- Base plate of the mast that carries a lander's steerable dish.
- Datum: the middle of the plate, on the lander's 10 mm top ring, which is 115 mm wide here: 75 mm inward and 40 mm outward.
- The ring has two M8 threads, 105 mm to each side, in a line along its edge. Screws are M8 x 25.
- Two aluminium tubes of 36 x 2 mm are welded on top, 67 mm to each side, and lean outward at 45°.
- Dish, joints and mast weigh about 5 kg; most of it hangs 450 mm outward, so the foot takes up to 24 N m, with the dish facing outward.
- Tubes must be vented for welding.
- Quantity: one a year.

Both screws lie in one line, so the plate's outer edge has to resist the tipping. A width of 70 mm puts that edge 35 mm from the screws: 24/0.035 = 690 N, or about 350 N a screw. It also leaves about 9 mm for the weld before and behind each slanted tube end, which is 51 mm long.

The plate is 240 mm long, 15 mm beyond each screw, and is laser-cut from 5052-H32, then drilled. The screws' heads stand 13 mm clear of the tubes, so a key goes on.

At 15 mm the plate is thicker than the load asks, as 350 x 38/(70 x 15²/6) is only 5 MPa; the thickness resists warping, as both welds lie on one face. It also leaves 10 mm of the screw for the ring. A 16 mm hole under each tube vents it.

The model, in CadQuery:

```python
"""Mast foot."""

import cadquery as cq

CLEAR = {2: 2.2, 3: 3.4, 4: 4.5, 5: 5.5, 6: 6.6, 8: 9, 10: 11}
MAST_X = 67
MAST_FOOT_T = 15
MAST_BOLTS = 105


foot = (
    cq.Workplane("XY")
    .box(2 * MAST_BOLTS + 30, 70, MAST_FOOT_T, centered=(True, True, False))
    .edges("|Z")
    .fillet(8)
    .faces(">Z")
    .workplane()
    .pushPoints([(MAST_BOLTS, 0), (-MAST_BOLTS, 0)])
    .hole(CLEAR[8])
    .faces(">Z")
    .workplane()
    .pushPoints([(MAST_X, 0), (-MAST_X, 0)])
    .hole(16)  # vent the tubes
)

result = foot
```
